- Takes the drive from a small gearmotor to the lead screw that closes a robot's gripper.
- Motor shaft: 4 mm diameter, with a flat 0.5 deep on its last 6 mm. It ends 11 mm from the bracket's face.
- Mating gear: brass, 18 teeth, module 1, pressure angle 20 degrees. Its teeth lie 1 to 5 mm from that face, on a parallel axis 18 mm away.
- The screw turns as fast as the motor shaft, up to 300 rpm in both directions, with about 0.2 N·m at full grip.
- It runs greased under a closed cover, and must come off for a motor change.
- One a year.

Equal speeds and a centre distance of 18 mm fix the teeth: 18 of module 1, on a pitch circle of 18 mm. At 20 degrees that is just enough to hob them without undercut.

The load is small. Torque of 0.2 N·m gives 22 N at the teeth, about 18 MPa at the root of a 4 mm wide tooth. I choose stainless 303 because it cuts cleanly, doesn't rust and runs well against brass. The blank is turned and then hobbed.

Behind the teeth stands a hub 12 mm across and 6 mm long, over the shaft's flat. It is smaller than the 15.5 mm root circle, so the hob runs out freely. An M3 set screw through it gets 3.5 mm of thread and bears on the flat, and the pinion comes off with one key. The bore is 4.02 mm, a sliding fit.

The part in FreeCAD (millimetres):

```python
"""Grip pinion. z = 0 is the end of the teeth toward the bracket, 1 mm from the bracket's face; the hub points away from it."""

import math
import FreeCAD as App
import Part
from FreeCAD import Vector

PRESS = 0.02
GEAR_MODULE = 1
PINION_TEETH = 18
GEAR_WIDTH = 4
GEAR_HUB = 6
GEAR_BACKLASH = 0.08
GRIP_MOTOR_SHAFT = 4


def sin(degrees):
    return math.sin(math.radians(degrees))


def cos(degrees):
    return math.cos(math.radians(degrees))


def tan(degrees):
    return math.tan(math.radians(degrees))


def involute(teeth):
    """A spur gear's outline, 20 degree pressure angle, with a tooth on +x."""
    pitch_r = GEAR_MODULE * teeth / 2
    base_r, root_r, tip_r = pitch_r * cos(20), pitch_r - 1.25 * GEAR_MODULE, pitch_r + GEAR_MODULE

    def flank(r, middle, side):
        roll = math.acos(min(base_r / r, 1))
        half = 90 / teeth + math.degrees(tan(20) - math.radians(20) - math.tan(roll) + roll - GEAR_BACKLASH / 2 / pitch_r)
        return Vector(r * cos(middle + side * half), r * sin(middle + side * half), 0)

    start = max(base_r, root_r)
    radii = (start, (start + tip_r) / 2, tip_r)
    edges = []
    for k in range(teeth):
        middle, after = 360 * k / teeth, 360 * (k + 1) / teeth
        if start > root_r:
            edges.append(Part.makeLine(flank(root_r, middle, -1), flank(start, middle, -1)))
        edges.append(Part.Arc(*[flank(r, middle, -1) for r in radii]).toShape())
        edges.append(Part.makeLine(flank(tip_r, middle, -1), flank(tip_r, middle, 1)))
        edges.append(Part.Arc(*[flank(r, middle, 1) for r in reversed(radii)]).toShape())
        if start > root_r:
            edges.append(Part.makeLine(flank(start, middle, 1), flank(root_r, middle, 1)))
        edges.append(Part.makeLine(flank(root_r, middle, 1), flank(root_r, after, -1)))
    return Part.Face(Part.Wire(edges))


def gear_hub_d(bore):
    return bore + 8


def gear(teeth, bore):
    body = involute(teeth).extrude(Vector(0, 0, GEAR_WIDTH))
    hub = Part.makeCylinder(gear_hub_d(bore) / 2, GEAR_WIDTH + GEAR_HUB)
    body = body.fuse(hub).removeSplitter()
    body = body.cut(Part.makeCylinder((bore + PRESS) / 2, GEAR_WIDTH + GEAR_HUB))
    set_screw = Part.makeCylinder(3 / 2, gear_hub_d(bore), Vector(0, 0, GEAR_WIDTH + GEAR_HUB / 2), Vector(1, 0, 0))
    return body.cut(set_screw)


pinion = gear(PINION_TEETH, GRIP_MOTOR_SHAFT)

result = pinion
Part.show(result)
```
